- Keeps a plastic turbine cartridge from leaving the rear of a water sensor's body.
- Datum: bore axis, with the groove's rear wall at 0 and distances toward the cartridge.
- Groove: 47.5 mm across, from 0 to 1.6, in a 46 mm bore.
- Cartridge: rear edge at 1.5, 45.5 mm outside with a 0.6 mm chamfer, 42.3 mm inside. The water passage must stay clear.
- Load: the water's drag on the whole cartridge, a few newtons, if its own press fit lets go.
- It goes in through the 46 mm bore, and the workshop must be able to take it out and refit it.
- Always in water, up to 70 °C.
- 5,000 a year.

A light load and repeated removal suit one open turn of round wire, coiled from spring stainless 301. It is wound wider than the groove so that it presses outward there: 49 mm outside when free. The program draws it free, as the coiler winds it. A ring wound to the groove's own 47.5 mm would not press.

The 1.5 mm wire fits the 1.6 mm groove. In place its mean diameter is 46 mm, so half the wire lies in the groove and half stands out. Its inside is then 44.5 mm: it overlaps the cartridge's edge by 0.5 mm, except at its gap, and stays outside the 42.3 mm passage.

To pass the bore, the free ring must shrink by 3 mm on diameter, which closes its gap by 9.4 mm. The gap, 30° or 12 mm in place, is 16.8 mm long when free, so there is room to squeeze it. This stresses the wire to about 500 MPa, and spring-hard 301 bears over 1,000. The ends are plain, and the ring is picked out by one of them.

The part in CadQuery (millimetres):

```python
"""Retaining ring, free, as it is coiled; z = 0 at the wire's middle, which sits 0.75 mm from the groove's rear wall."""

import cadquery as cq

FREE_D = 49  # outside; the groove holds it at 47.5
WIRE_D = 1.5
RING_GAP = 40.4  # degrees; closes to 30 in the groove

result = (
    cq.Workplane("XZ")
    .moveTo((FREE_D - WIRE_D) / 2, 0)
    .circle(WIRE_D / 2)
    .revolve(360 - RING_GAP, (0, 0, 0), (0, 1, 0))
)
```
